The needle opens and shuts a drip oiler's feed. Heights are from the valve seat, a 2.5 mm sharp edge in the flat floor of a 6.8 mm bore.

- Spring: 6 mm outside, 4.6 mm inside. It presses down on the needle at 54.05 mm with up to 11 N.
- Adjuster: its underside is at 74.05 mm and has a 4 mm hole through which the needle slides. The needle rises up to 1.35 mm towards it from this position.
- Lever: pivots on a 2.2 mm pin across the needle at 80.95 mm, in a slot 4.1 mm wide. Beyond the slot a 4 mm hole gives room to 2.7 mm from the pivot.
- It must shut tight, metal to metal, and never jam in the seat. Lifts of 0.2 to 0.4 mm must give a fine drip.
- Works in engine oil. 1,500 a year.

A fine drip needs a slim cone, but too slim a cone wedges in its seat. At 30° included, the 15° flank is steeper than the friction angle of oiled metal, so it lets go. A lift of 0.4 mm opens a gap of 0.4 × sin 15° = 0.10 mm.

The needle is turned from 6 mm phosphor bronze rod. It has 0.4 mm of room all round in the bore, so the cone finds its own centre on the seat.

At 54.05 mm the rod steps down to 4.4 mm. The step carries the spring, and the thinner part guides it from inside. A second step, to 3.9 mm, passes through the adjuster. It lies 1.7 mm below the adjuster's underside, so the needle's 1.35 mm rise stays free.

The top is rounded to 2.7 mm about the pin's axis, to fit the lever's hole, and cross drilled 2.3 mm.

The part in FreeCAD (millimetres):

```python
"""Needle, point down. The origin is its tip, 3.17 mm below the valve seat when shut."""

from math import radians, sqrt, tan
import FreeCAD as App
import Part
from FreeCAD import Vector

GLASS_H = 47.6
GASKET_T = 1.5
SQUEEZE = 0.2
GASKET_FITTED = GASKET_T * (1 - SQUEEZE)  # the jam nut is turned 0.6 of a turn past touching, about 2 N m
HOUSING_H = 42.5
FLOOR_H = 4.8
CROWN_H = 9.8
BOSS_H = 0.55
SEAT_D = 2.5
SEAT_Z = 1.2
STEM_L = GLASS_H + 2 * GASKET_FITTED
NUT_H = 4.4
ADJUSTER_H = 10.4
ADJUSTER_GAP = 1.2  # over the nut: the set lift, and 0.8 for a long glass and thick gaskets
CEILING = 8.8
SET_LIFT = 0.4  # as set: about 12 drops a minute of SAE 30 from a half-full glass
FULL_LIFT = 1.7  # here the needle's shoulder meets the adjuster's ceiling
DETENT_T = 0.5
CAM_SIDE = 4.1
CAM_END = 5.7
FREE_GAP = CAM_END - CAM_SIDE - SET_LIFT
RIVET_HOLE = 2.3
NEEDLE_D, NEEDLE_GUIDE_D, NEEDLE_NECK_D, EYE_END = 6, 4.4, 3.9, 2.7
NEEDLE_TIP_D, NEEDLE_ANGLE = 0.8, 15
SPRING_L = 20
FLOOR_Z = HOUSING_H + FLOOR_H
COVER_Z = FLOOR_Z + STEM_L
NUT_Z = COVER_Z + CROWN_H + BOSS_H + DETENT_T
ADJUSTER_Z = NUT_Z + NUT_H + ADJUSTER_GAP
PIVOT_H = CAM_SIDE + FREE_GAP
PIVOT_Z = ADJUSTER_Z + ADJUSTER_H + PIVOT_H
SPRING_Z = ADJUSTER_Z + CEILING - SPRING_L
TIP_Z = FLOOR_Z + SEAT_Z - (SEAT_D - NEEDLE_TIP_D) / 2 / tan(radians(NEEDLE_ANGLE))
EYE_Z = PIVOT_Z - TIP_Z
NEEDLE_L = EYE_Z + EYE_END
NEEDLE_NECK_Z = ADJUSTER_Z + CEILING - FULL_LIFT - TIP_Z
NEEDLE_CONE = (NEEDLE_D - NEEDLE_TIP_D) / 2 / tan(radians(NEEDLE_ANGLE))

top = Vector(0, 0, NEEDLE_L)
eye_edge = Vector(NEEDLE_NECK_D / 2, 0, EYE_Z + sqrt(EYE_END**2 - NEEDLE_NECK_D**2 / 4))
eye_arc = Part.Arc(top, Vector(EYE_END / 2, 0, EYE_Z + EYE_END * sqrt(3) / 2), eye_edge)
outline = Part.makePolygon([
    eye_edge,
    Vector(NEEDLE_NECK_D / 2, 0, NEEDLE_NECK_Z),
    Vector(NEEDLE_GUIDE_D / 2, 0, NEEDLE_NECK_Z),
    Vector(NEEDLE_GUIDE_D / 2, 0, SPRING_Z - TIP_Z),
    Vector(NEEDLE_D / 2, 0, SPRING_Z - TIP_Z),
    Vector(NEEDLE_D / 2, 0, NEEDLE_CONE),
    Vector(NEEDLE_TIP_D / 2, 0, 0),
    Vector(0, 0, 0),
    top,
])
profile = Part.Face(Part.Wire([eye_arc.toShape()] + outline.Edges))
needle = profile.revolve(Vector(0, 0, 0), Vector(0, 0, 1), 360)
rivet_hole = Part.makeCylinder(RIVET_HOLE / 2, 2 * NEEDLE_D, Vector(0, -NEEDLE_D, EYE_Z), Vector(0, 1, 0))

result = needle.cut(rivet_hole)
Part.show(result)
```
